This bar carries the lid of a benchtop UV curing unit and turns with it; 40 a year. Sizes are from its axis and middle, lid shut.
- Lid: 2 mm sheet, gripped along 400 mm, underside 3 mm above the axis, rear edge 4 mm behind it. Cone-pointed M5 screws from below lock in countersinks 4 mm forward, at the middle and 186 mm either side.
- Pivots: a 4 mm pin projects 7.2 mm from each end and must be replaceable.
- Stop arms: one across each end, 4 mm thick, from 4.97 mm above the axis to 6.97 below.
- Load: 40 N pushes the open lid back, 390 mm out; each arm takes 7.8 N m.
- Switch: a 3 mm round-ended plunger behind, at axis height, 40 mm left, its tip 9.6 mm from the axis. Opening must push it 0.9 mm within 5 degrees, at most 1.8 mm up to 102.
- Room: 432.1 mm long, 11.5 mm radius.

Lid, pivots, stops and switch cam all share one 22 mm bar of 6061, drilled on the lathe, then slit and grooved on the mill. At 431.6 mm it has 0.25 mm free at each end.

The 2.1 mm slit grips the sheet about 14 mm deep. Its lips carry the shove: 40 x 390/13.8 = 1130 N, spread over 400 mm. Three M5 threads, started on flat spot faces, press the lid against the upper lip.

A 12 mm high groove across each end keys a stop arm. Its upper flank is level with the slit's.

The pivot bores are 4.02 mm wide and 25 mm deep. Slots underneath let a worn pin be pushed out, and M3 set screws lock it.

The cam is a 90 degree groove in the back, set 0.3 mm low so that the plunger already rests on the flank that lifts it. Past the groove, the round bar holds it 1.4 mm back.

The model, in build123d:

```python
"""Hinge bar."""

import math
from build123d import *

TOP = 254
LID_GAP = 0.8  # over the deck at the hinge, for coats and tolerances: the lid lands on its front edge
HINGE_X, HINGE_Z, HINGE_D, HINGE_Y = -117, 251 + LID_GAP, 22, 215.8
PIVOT_BORE = 4.02
PIVOT_L = 24
PIVOT_SLOT, PIVOT_SLOT_Y, PIVOT_LOCK_Y = (11, 3.5), 200, 208.7
LID_T = 2
LID_REAR = -121
LID_FRONT = 310
LID_LEAN = math.degrees(math.atan(LID_GAP / (LID_FRONT - HINGE_X)))
STOP_T = 4
STOP_W = 12
CAM_L, CAM_DEEP, CAM_ROOT, HINGE_SWITCH_Y = 6, 2.3, 0.1, -40  # a 90 degree groove along the back of the hinge bar, the cam of the hinge switch
CAM_DROP = 0.3  # below the switch, so that the plunger of the shut lid already stands on the flank that lifts it
LID_PLAY = 0.1  # under the lid in the hinge bar's slit, whose lips carry it
LID_SLOT_X, LID_SLOT_Z, LID_SLOT_W = LID_REAR - HINGE_X, TOP + LID_GAP - HINGE_Z - LID_PLAY, LID_T + LID_PLAY  # from the hinge bar's axis
STOP_TOP = LID_SLOT_Z + LID_SLOT_W  # the groove's upper flank is that of the slit
LID_SCREW_X, LID_SCREW_Y, LID_SCREW_M, LID_SCREW_L = HINGE_X + 4, 186, 5, 12  # set screws that press the lid against the slit's upper lip, at 1.5 N m
LID_SEAT_D = 4
LID_SCREW_POINT = 1.25
LID_SCREW_ENTERS = (LID_SEAT_D - LID_SCREW_POINT) / 2
SPOT_FACE_D, SPOT_FACE_Z = 6, -8  # a flat start for their drill and tap, from the hinge bar's axis
PITCH = {2: 0.4, 3: 0.5, 4: 0.7, 5: 0.8, 8: 1.25}
DOWN = (Align.CENTER, Align.CENTER, Align.MAX)
PX = (1, 0, 0)
NX = (-1, 0, 0)
PY = (0, 1, 0)
PZ = (0, 0, 1)
NZ = (0, 0, -1)
SIDES = (1, -1)
FLIP = Rot(180, 0, 0)


def at(x, y, z, way=PZ, across=None):
    """A place whose z axis points along way."""
    return Location(Plane((x, y, z), x_dir=across or (PY if way[0] else PX), z_dir=way))


def each(places, spots):
    """The spots of one piece, on all of its copies."""
    return [place * spot for place in places for spot in spots]


def block(x0, x1, y0, y1, z0, z1, mode=Mode.ADD):
    with Locations(((x0 + x1) / 2, (y0 + y1) / 2, (z0 + z1) / 2)):
        Box(abs(x1 - x0), abs(y1 - y0), abs(z1 - z0), mode=mode)


def barrel(d, z0, z1, place=Location(), mode=Mode.ADD):
    with Locations(place * Pos(0, 0, (z0 + z1) / 2)):
        Cylinder(d / 2, abs(z1 - z0), mode=mode)


def drill(screws, d, depth, frame=Location()):
    """Holes under the screws, to a depth below their heads; frame is where the piece stands."""
    with Locations(*[frame.inverse() * screw for screw in screws]):
        Cylinder(d / 2, depth, align=DOWN, mode=Mode.SUBTRACT)


def tap(screws, m, length, frame=Location()):
    """Blind threads for screws of that length, with the core hole running on."""
    drill(screws, m, length + 1.5 * PITCH[m], frame)
    drill(screws, m - PITCH[m], length + 3 * PITCH[m], frame)


HINGE_AT = Pos(HINGE_X, 0, HINGE_Z)
HINGE_BAR_AT = HINGE_AT * Rot(0, LID_LEAN, 0)
LID_AT = HINGE_BAR_AT * Pos(-HINGE_X, 0, LID_SLOT_Z + LID_PLAY)
LID_SEATS = [LID_AT * at(LID_SCREW_X, k * LID_SCREW_Y, 0, NZ) for k in (-1, 0, 1)]
LID_SCREWS = each(LID_SEATS, [Pos(0, 0, LID_SCREW_L - LID_SCREW_ENTERS)])

with BuildPart() as bar:
    barrel(HINGE_D, -HINGE_Y, HINGE_Y, at(0, 0, 0, PY, NX))
    block(LID_SLOT_X, HINGE_D, -HINGE_Y, HINGE_Y, LID_SLOT_Z, LID_SLOT_Z + LID_SLOT_W, Mode.SUBTRACT)
    drill([at(0, y * HINGE_Y, 0, (0, y, 0)) for y in SIDES], PIVOT_BORE, PIVOT_L + 1)
    for y in SIDES:
        block(-HINGE_D, HINGE_D, y * (HINGE_Y - STOP_T), y * HINGE_Y, STOP_TOP - STOP_W, STOP_TOP, Mode.SUBTRACT)
    with BuildSketch(Plane(at(-HINGE_D / 2, HINGE_SWITCH_Y, -CAM_DROP, NX))):
        SlotCenterToCenter(CAM_L, 2 * CAM_DEEP)
    extrude(amount=CAM_ROOT / 2 - CAM_DEEP, taper=45, mode=Mode.SUBTRACT)
    with BuildSketch():  # through these a worn pin is pushed out
        with Locations(*[(0, y * PIVOT_SLOT_Y) for y in SIDES]):
            SlotOverall(*PIVOT_SLOT, rotation=90)
    extrude(amount=-HINGE_D, mode=Mode.SUBTRACT)
    drill([at(0, y * PIVOT_LOCK_Y, -HINGE_D / 2, NZ) for y in SIDES], 3, HINGE_D / 2)
    tap(LID_SCREWS, LID_SCREW_M, LID_SCREW_L - LID_SCREW_ENTERS, HINGE_BAR_AT)
    drill(each(LID_SCREWS, [FLIP]), LID_SCREW_M, HINGE_D / 2, HINGE_BAR_AT)
    drill([Pos(LID_SCREW_X - HINGE_X, k * LID_SCREW_Y, SPOT_FACE_Z) for k in (-1, 0, 1)], SPOT_FACE_D, HINGE_D / 2)

result = bar.part
```
